- One of two end holders for a battery of 24 lithium cells in a rescue buoy. The same part must serve both ends.
- Cells: 21.2 mm diameter, 70 long, eight columns of three. Columns alternate in direction. The plus cap is 10 mm across and stands 1 mm above the can's shoulder, which is at minus potential.
- Metal plates, 0.3 mm thick, are welded across the cells' ends, with a 0.5 mm film over them.
- Case, inside: 226 mm long, 69.2 high, and 72 between the walls that the cells' ends face. Over the lowest 4.5 mm the lip of its base narrows the 72 to 70.5. Four ribs under the roof, 182 mm apart along the case, stop the holders' ends. Inside corners have 0.8 mm radius.
- Thin balance leads must pass from the plates to the cells' side.
- Cells are bedded in silicone; the craft is thrown into water.
- Flame-retardant. 4,000 a year.

A plate that touches the shoulder beside a plus cap shorts a cell group. So at each of the twelve plus ends a 0.8 mm lip covers the shoulder and leaves a 12 mm hole for the cap. It uses only the cap's own height, because the 72 mm case leaves no more room: cells, plates and films already take 71.6 mm. A lip exactly as high as the cap, 1 mm, would have nothing to spare: moulded slightly thick, or with silicone under it, it would hold the plate off the cap where it must be welded. So the holder's whole outer face is set back 0.2 mm from the cells' ends, because the plate also spans the plastic between the sockets, which is flush with the lip.

The holder is 182 x 69 mm and 7.8 mm thick, moulded in flame-retardant PC-ABS. The cells stand at 22.5 mm pitch, which leaves about 1 mm of plastic between sockets and keeps the cans apart. With eight columns, turning the holder round swaps plus and minus, so one tool makes both ends.

Every socket widens slightly inward, which lets the pins draw and leaves room for silicone. Holes between the cells save material, and small ones along the edges let the balance leads through. A 0.4 mm chamfer clears the case's inside corners.

The part in CadQuery (millimetres):

```python
"""Cell holder. x along the pack, y toward the case's floor; the cells' ends lie in z = 0. At each plus end a lip lies between the can's shoulder and the plate."""

import cadquery as cq

CELL_D = 21.2
CELL_PITCH = 22.5
SERIES = 8
PARALLEL = 3
CELL_CAP, LIP_HOLE = (10, 1), 12  # the plus cap's diameter and its height over the can's shoulder, which a lip of the holder covers up to this hole
HOLDER_T = 8  # from the cells' ends to its inner face
HOLDER_SINK = 0.2  # from the cells' ends to its outer face, so that lip and silicone never hold a plate off the caps
HOLDER_H = 69
HOLDER_R = 12
HOLDER = (SERIES * CELL_PITCH + 2, HOLDER_H)
HOLDER_CHAMFER = 0.4
CELL_POINTS = [((i - (SERIES - 1) / 2) * CELL_PITCH, (k - (PARALLEL - 1) / 2) * CELL_PITCH) for i in range(SERIES) for k in range(PARALLEL)]


def cones(places, inner_r, outer_r):
    """Cones at the places, from the holder's inner face up to the cells' ends."""
    cone = cq.Solid.makeCone(inner_r, outer_r, HOLDER_T, pnt=cq.Vector(0, 0, -HOLDER_T))
    return places.eachpoint(lambda loc: cone.moved(loc))


plus = [p for k, p in enumerate(CELL_POINTS) if k // PARALLEL % 2]
outline = cq.Sketch().rect(*HOLDER).vertices().fillet(HOLDER_R)
lips = (
    cq.Workplane("XY", origin=(0, 0, -HOLDER_SINK))
    .pushPoints(plus)
    .circle(CELL_D / 2 + 0.3)
    .circle(LIP_HOLE / 2)
    .extrude(HOLDER_SINK - CELL_CAP[1])
)
plane = cq.Workplane("XY")
holder = (
    cq.Workplane("XY", origin=(0, 0, -HOLDER_SINK))
    .placeSketch(outline)
    .extrude(HOLDER_SINK - HOLDER_T, taper=0.8)
    .faces(">Z")
    .edges()
    .chamfer(HOLDER_CHAMFER)
    .cut(cones(plane.pushPoints(CELL_POINTS), CELL_D / 2 + 0.19, CELL_D / 2 + 0.05))
    .union(lips)
    .cut(cones(plane.rarray(CELL_PITCH, CELL_PITCH, SERIES - 1, PARALLEL - 1), 3.9, 3.7))
    .cut(cones(plane.rarray(CELL_PITCH, HOLDER_H - 7, SERIES - 1, 2), 2.1, 1.9))
    .cut(cones(plane.rarray(HOLDER[0] - 7, CELL_PITCH, 2, PARALLEL - 1), 2.1, 1.9))
)

result = holder
```
